We need the front end of an 80 mm servo motor: it carries the front bearing and bolts the motor to the machine. Datum is the mounting face, z to the rear.

- Machine: 80 mm square face, 70 H7 bore for a 3 mm pilot, four M6 on a 90 mm circle, heads behind the flange.
- Housing: front face at z = 11.5, bore 75, four M4 threads at (35, -22) and every quarter turn. Its outline is two crossed bars, 80 by 52, with a 79.2 circle.
- Bearing: 47 outside, z = 8 to 22, with a 47 mm bore circlip behind it.
- Seal plate: 64.6 across, seats at z = 5, pilot 41 by 2.4, three M3 on a 57 circle.

The bearing loads it with 310 N across and up to 228 N forward. Torque reaction is 7.16 N m. IP65, warm running, 30,000 a year.

The part joins four centred fits in a short length, with pockets between them, so I die-cast it in A380 and turn only the fits, grooves and faces. The flange is 8 mm thick. Behind it a 74.96 mm spigot, 5 mm long, centres the housing and carries an O-ring groove 1.2 mm deep.

The bearing sits in a 55 mm hub, tied to the rim by a 3.5 mm web and six 2.5 mm ribs. The forward thrust goes into a shoulder at z = 8. The seat is bored 0.02 mm over the bearing for retaining compound, because warm aluminium grows away from the steel ring. The circlip groove stops it moving back.

The M4 heads must not touch the machine, so they sink into open notches 9 mm wide and 5.5 deep. A 4 mm head then lies 1.5 mm below the face, on 6 mm of metal. The thick lobes are cored to even out the walls.

The model, in CadQuery:

```python
"""Front shield."""

import math
import cadquery as cq

FRAME = 80
BAR = 52  # the body's section is a cross of two such bars
CORNER_D = 79.2  # across the relieved corners, which clear the heads of M6 mounting screws
EDGE_R, ROOT_R = 2.5, 1
FLANGE_T, FLANGE_R = 8, 7
BOLT_CIRCLE, BOLT_HOLE = 90, 6.6  # IEC 60072 style flange for M6
PILOT_D, PILOT_H, PILOT_CHAMFER = 70, 3, 0.7  # h7, for a 70 H7 bore
HOUSING_AT = 11.5
TIE_OUT, TIE_SIDE = 35, 22  # screws stand in the lobes of the cross, like a pinwheel
TIES = [(-TIE_OUT, TIE_SIDE), (-TIE_SIDE, -TIE_OUT), (TIE_OUT, -TIE_SIDE), (TIE_SIDE, TIE_OUT)]
COVER_TIES = [(x, -y) for x, y in TIES]
NOTCH_W, NOTCH_DEPTH = 9, 5.5
STOCK = 0.5  # on cast faces that are machined
DRAFT, CORE_DRAFT = 1, 2
LEAD_IN, BREAK = 0.5, 0.3
SPIGOT_PLAY = 0.04
CLEAR_R = 60  # beyond the corners of any piece
M4_CLEAR = 4.5
TAP_DRILL = {2.5: 2.05, 3: 2.5, 4: 3.3, 6: 5}
GLAND_DEPTH = 1.2
GLAND_W = 2
FRONT_BEARING = (20, 47, 14, 28.6, 29.2)  # 6204-2RS
FRONT_BEARING_AT = 8
COLLAR_AT = FRONT_BEARING_AT + FRONT_BEARING[2]
BORE_CLIP_SLOT = 1.85
BORE_CLIP_GROOVE = 49.5
BEARING_BOND = 0.02  # play for the retaining compound that fixes the front outer ring
RECESS_D, PLATE_AT = 65, 5
PLATE_SCREW_R, PLATE_SCREW_START = 28.5, 90
PLATE_PILOT_D = 41
PLATE_TAP, PLATE_DRILL = 6.5, 7.5
FRONT_SPIGOT_L, FRONT_GROOVE_AT = 5, 13
FRONT_WEB_AT, FRONT_POCKET_D = 8.5, 69
FRONT_HUB_D, FRONT_HUB_END = 55, 26
RIB_T, FRONT_RIB_END, BOSS_D = 2.5, 15, 7.5
LOBE_CORE_D = 5.4
LOBE_CORE_DEPTH = 9.5
FLANK_CORE_D = 3.6
FLANK_CORE_OUT, FLANK_CORE_SIDE = 37, 15.2
STATOR_D = 75


def polar(r, angle):
    return r * math.cos(math.radians(angle)), r * math.sin(math.radians(angle))


def circle_of(r, count, start=0):
    return [polar(r, start + 360 / count * k) for k in range(count)]


def turned_by(point, angle):
    c, s = polar(1, angle)
    return point[0] * c - point[1] * s, point[0] * s + point[1] * c


def level(z):
    return cq.Workplane("XY", origin=(0, 0, z))


def revolved(points):
    """A closed outline of (radius, z), revolved about the Z axis."""
    return cq.Workplane("XZ").polyline(points).close().revolve(360, (0, 0, 0), (0, 1, 0))


def drill(spots, d, z_from, z_to):
    return level(z_from).pushPoints(spots).circle(d / 2).extrude(z_to - z_from)


def tap(spots, size, z, thread, hole):
    """Blind tapped holes from level z; depths are negative toward the front."""
    return drill(spots, size, z, z + thread).union(drill(spots, TAP_DRILL[size], z, z + hole))


def body_outline(z=0):
    """The cross with relieved corners behind the flange, the same as the housing's."""
    return (
        level(z).circle(CORNER_D / 2).extrude(-1)
        .union(level(z).rect(FRAME, BAR).extrude(-1))
        .union(level(z).rect(BAR, FRAME).extrude(-1))
        .edges("|Z").filter(lambda e: math.hypot(e.Center().x, e.Center().y) > FRAME / 2 + 1).fillet(EDGE_R)
        .edges("|Z").filter(lambda e: math.hypot(e.Center().x, e.Center().y) < FRAME / 2).fillet(ROOT_R)
        .faces(">Z").wires().toPending()
    )


def rounds(z, d, spots=((0, 0),)):
    return level(z).pushPoints(list(spots)).circle(d / 2)


def groove(bottom_d, top_d, z, width):
    return revolved([(bottom_d / 2, z), (top_d / 2, z), (top_d / 2, z + width), (bottom_d / 2, z + width)])


PLATE_SCREWS = circle_of(PLATE_SCREW_R, 3, PLATE_SCREW_START)
BOLTS = circle_of(BOLT_CIRCLE / 2, 4, 45)
FLANK_CORES = [turned_by((FLANK_CORE_OUT, side * FLANK_CORE_SIDE), 90 * k) for k in range(4) for side in (-1, 1)]
FRONT_SPIGOT_END = HOUSING_AT + FRONT_SPIGOT_L
FRONT_SPIGOT_R = (STATOR_D - SPIGOT_PLAY) / 2
FRONT_SEAT_R = (FRONT_BEARING[1] + BEARING_BOND) / 2
PLATE_GLAND_R = PLATE_PILOT_D / 2 + GLAND_W
FRONT_PILOT = [(PILOT_D / 2 - PILOT_CHAMFER, -PILOT_H), (PILOT_D / 2, PILOT_CHAMFER - PILOT_H), (PILOT_D / 2, 0), (CLEAR_R, 0)]
FRONT_RECESS = [(RECESS_D / 2 + BREAK, -PILOT_H), (RECESS_D / 2, BREAK - PILOT_H), (RECESS_D / 2, PLATE_AT), (PLATE_GLAND_R, PLATE_AT),
                (PLATE_GLAND_R, PLATE_AT + GLAND_DEPTH), (PLATE_PILOT_D / 2, PLATE_AT + GLAND_DEPTH), (PLATE_PILOT_D / 2, FRONT_WEB_AT + STOCK)]
FRONT_SPIGOT = [(FRONT_POCKET_D / 2 - 1, FRONT_SPIGOT_END), (FRONT_SPIGOT_R - LEAD_IN, FRONT_SPIGOT_END), (FRONT_SPIGOT_R, FRONT_SPIGOT_END - LEAD_IN),
                (FRONT_SPIGOT_R, HOUSING_AT), (CLEAR_R, HOUSING_AT)]
FRONT_SEAT = [(FRONT_SEAT_R + LEAD_IN, FRONT_HUB_END), (FRONT_SEAT_R, FRONT_HUB_END - LEAD_IN), (FRONT_SEAT_R, FRONT_BEARING_AT), (PLATE_PILOT_D / 2 - 1, FRONT_BEARING_AT)]


def front_shield_casting():
    flange = cq.Sketch().rect(FRAME, FRAME).vertices().fillet(FLANGE_R)
    casting = (
        level(FLANGE_T).placeSketch(flange).extrude(-FLANGE_T - STOCK, taper=DRAFT)
        .union(body_outline(FLANGE_T).extrude(HOUSING_AT + STOCK - FLANGE_T, combine=False, taper=DRAFT))
        .union(rounds(0, PILOT_D + 2 * STOCK).extrude(-PILOT_H - STOCK, taper=CORE_DRAFT))
        .union(rounds(HOUSING_AT, STATOR_D + 2 * STOCK).extrude(FRONT_SPIGOT_L + STOCK, taper=CORE_DRAFT))
    )
    # Ribbed pocket round the bearing hub
    web_edges = cq.selectors.BoxSelector(
        (-CLEAR_R, -CLEAR_R, FRONT_WEB_AT - 0.01), (CLEAR_R, CLEAR_R, FRONT_WEB_AT + 0.01), boundingbox=True
    )
    ribs = (
        level(FRONT_WEB_AT)
        .polarArray((FRONT_HUB_D + FRONT_POCKET_D) / 4, PLATE_SCREW_START % 60, 360, 6)
        .rect((FRONT_POCKET_D - FRONT_HUB_D) / 2 + 2, RIB_T)
        .extrude(FRONT_RIB_END - 1 - FRONT_WEB_AT, taper=CORE_DRAFT)
    )
    casting = (
        casting
        .cut(rounds(FRONT_SPIGOT_END + STOCK, FRONT_POCKET_D).extrude(FRONT_WEB_AT - FRONT_SPIGOT_END - STOCK, taper=CORE_DRAFT))
        .union(rounds(FRONT_WEB_AT, FRONT_HUB_D).extrude(FRONT_HUB_END + STOCK - FRONT_WEB_AT, taper=CORE_DRAFT))
        .edges(web_edges).fillet(ROOT_R)
        .union(ribs)
        .union(rounds(FRONT_WEB_AT, BOSS_D, PLATE_SCREWS).extrude(FRONT_RIB_END - FRONT_WEB_AT, taper=CORE_DRAFT))
    )
    # Cored recess and bearing seat
    casting = (
        casting
        .cut(rounds(-PILOT_H - STOCK, RECESS_D - STOCK).extrude(PILOT_H + PLATE_AT, taper=CORE_DRAFT))
        .cut(rounds(FRONT_HUB_END + STOCK, FRONT_BEARING[1] - STOCK).extrude(FRONT_BEARING_AT - FRONT_HUB_END, taper=1.5 * DRAFT))
        .cut(rounds(FRONT_BEARING_AT + STOCK, PLATE_PILOT_D - 2 * STOCK).extrude(PLATE_AT - FRONT_BEARING_AT - 2 * STOCK, taper=CORE_DRAFT))
    )
    # Cored lobes
    casting = (
        casting
        .cut(rounds(HOUSING_AT + STOCK, LOBE_CORE_D, COVER_TIES).extrude(-LOBE_CORE_DEPTH, taper=2 * CORE_DRAFT))
        .cut(rounds(HOUSING_AT + STOCK, FLANK_CORE_D, FLANK_CORES).extrude(-LOBE_CORE_DEPTH, taper=CORE_DRAFT))
    )
    # Notches for the screw heads
    notch = (
        level(-STOCK)
        .center(TIE_OUT + NOTCH_W / 2, -TIE_SIDE)
        .slot2D(2 * NOTCH_W, NOTCH_W)
        .extrude(NOTCH_DEPTH + STOCK, taper=CORE_DRAFT)
    )
    for k in range(4):
        casting = casting.cut(notch.rotate((0, 0, 0), (0, 0, 1), 90 * k))
    return casting


ahead, behind = -PILOT_H - 1, FRONT_HUB_END + 1
shield = (
    front_shield_casting()
    .cut(revolved([*FRONT_RECESS[::-1], *FRONT_PILOT, (CLEAR_R, ahead), (0, ahead), (0, FRONT_RECESS[-1][1])]))
    .cut(revolved([*FRONT_SEAT[::-1], (FRONT_SPIGOT[0][0], FRONT_HUB_END), *FRONT_SPIGOT, (CLEAR_R, behind), (FRONT_SEAT[-1][0], behind)]))
    .cut(groove(STATOR_D - 2 * GLAND_DEPTH, FRAME, FRONT_GROOVE_AT, GLAND_W))
    .cut(groove(PLATE_PILOT_D, BORE_CLIP_GROOVE, COLLAR_AT, BORE_CLIP_SLOT))
    .cut(drill(BOLTS, BOLT_HOLE, 0, FLANGE_T))
    .cut(drill(TIES, M4_CLEAR, 0, HOUSING_AT))
    .cut(tap(PLATE_SCREWS, 3, PLATE_AT, PLATE_TAP, PLATE_DRILL))
)

result = shield
```
